Our cable gland has a rubber sealing ring, 10 mm long and 16.5 mm outside with a waist 0.25 mm deep round its middle. Its bore is 14 mm. That is too wide for thin cable. Design the piece that goes inside it so that the pair seals on round sheaths of 6.5 to 10 mm.

Both ends of the ring are covered by flat steel washers with a 10.2 mm bore, at 0 and 10 mm along the axis. A nut drives one of them toward the other by up to 6 mm with 1,800 N, shared between ring and insert. The ring is confined outside by a 16.6 mm metal bore. The cable is pushed through by hand before tightening, and afterwards must resist a pull of 20 N per millimetre of its diameter. The gland lives outdoors between -40 and +70 °C. Yearly need: 20,000.

The insert has to flow inward with the ring round it, so it is a plain sleeve of the same kind of rubber: EPDM, 60 Shore A, compression moulded.

Its outside is 14 mm, size for size with the ring, and its length is 10 mm so that the washers load both together. The bore is 10 mm, the largest cable it serves. That leaves an even 2 mm wall, and the washers' 10.2 mm bores cover almost all of its end faces.

On the thinnest cable the two pieces fill the space after shortening by about 2.7 mm, under half the stroke, with the remainder available to build pressure. Grip on the sheath still has to be tested.

Both ends of the bore have a 0.3 mm chamfer to lead the cable in, so the sleeve can go in either way round.

The model, in build123d:

```python
"""Seal insert."""

from build123d import *

EDGE = 0.3
CABLE_BORE = 14
SEAL_L = 10
INSERT_BORE = 10


def half_section(*points):
    """The half section of a round piece, from (diameter, z) points."""
    return Polygon(*[(d / 2, z) for d, z in points], align=None)


def corner(sketch, d, z):
    """The corner of a half section at this diameter and height."""
    return sketch.vertices().sort_by_distance((d / 2, z, 0))[0]


with BuildPart() as insert:
    with BuildSketch(Plane.XZ) as section:
        half_section((INSERT_BORE, 0), (CABLE_BORE, 0), (CABLE_BORE, SEAL_L), (INSERT_BORE, SEAL_L))
        chamfer([corner(section, INSERT_BORE, z) for z in (0, SEAL_L)], EDGE)
    revolve(axis=Axis.Z)

result = insert.part
```
